Design the striker that ends the shoulder swing of a robot arm. It sits on the swinging link, inside a round bore of the fixed column. Radii are from the shoulder axis, heights from the link's flat face, angles from level.

- The link swings freely from −3° to 130°, and must be caught 1 to 3° beyond.
- Buffers: 42 mm faces centred on radius 243 and height 30. Their nearest edges stand at −21.1° and 147.1°.
- Link: aluminium, with solid bosses on radius 226, on its centre line and 9° either side.
- Column bore: radius 270.
- Fixed screw heads pass over radius 226 at height 39.
- Fixed reducer case, inside the block: radius 205, from height 15 up.
- Force: 33 kN in service, about 100 kN once in a runaway.
- 1,500 a year, in dry air.

Three neighbours set the size. The fixed screw heads pass at height 39, so the block is 35 high; its own screw heads stand 1 mm proud and still clear by 3. It meets the buffers on the lower 26 mm of their faces.

It is 45 deep, from 207 to 252: its inner face clears the reducer case by 2, and its outer corners lie at radius 261.5, nearly 9 inside the rough bore. At 50 deep under 4 would be left.

Flanks 15.5° either side of the centre line point at the axis. They touch at 131.6° and −5.6°, which is 1.6 and 2.6° past the free swing.

The material is S355 bar, sawn, drilled and blackened. Two M16 screws, sunk 15 deep, clamp it at ±9°. A 20 mm dowel between them takes a runaway in shear: 100,000 / 314 = 318 MPa, which a hardened pin bears. Its hole is reamed to 19.97 for a tight fit. The 20 mm that reach into the aluminium press it with 250 MPa, which may mark the link.

The part in CadQuery (millimetres):

```python
"""Link stop."""

import math
import cadquery as cq

CLEAR = {3: 3.4, 4: 4.5, 5: 5.5, 6: 6.6, 8: 9, 10: 11, 12: 13.5, 16: 17.5, 20: 22, 24: 26}
PIN_FIT = 0.03


def ring(pcd, angles):
    """Points on a circle: at the given angles, or so many evenly spaced."""
    angles = [360 * k / angles for k in range(angles)] if isinstance(angles, int) else angles
    return [(pcd / 2 * math.cos(math.radians(a)), pcd / 2 * math.sin(math.radians(a))) for a in angles]


STOP_INSIDE = 207
STOP_SPOTS = ring(452, [-9, 9])
STOP_DOWEL, STOP_DOWEL_R = (20, 45, 25), 226  # between a block's two screws: diameter, length, seat in the block


def wedge(near, far, half_angle):
    """Corners from x = near to far, with flanks that point at the origin."""
    slope = math.tan(math.radians(half_angle))
    return [(x, s * x * slope) for x, s in ((near, -1), (far, -1), (far, 1), (near, 1))]


STOP_BLOCKS = {"A1 buffer block": (70, 15, 45, 50), "A2 buffer block": (50, 13.5, 25, 50), "Link stop": (35, 15.5, 0, 45)}
STOP_SINK = 15

piece = "Link stop"

height, half, _, width = STOP_BLOCKS[piece]

result = (
    cq.Workplane("XY")
    .polyline(wedge(STOP_INSIDE, STOP_INSIDE + width, half))
    .close()
    .extrude(height)
    .faces(">Z")
    .workplane(origin=(0, 0, height))
    .pushPoints(STOP_SPOTS)
    .cboreHole(CLEAR[16], 26, STOP_SINK)
    .pushPoints([(STOP_DOWEL_R, 0)])
    .hole(STOP_DOWEL[0] - PIN_FIT)
)
```
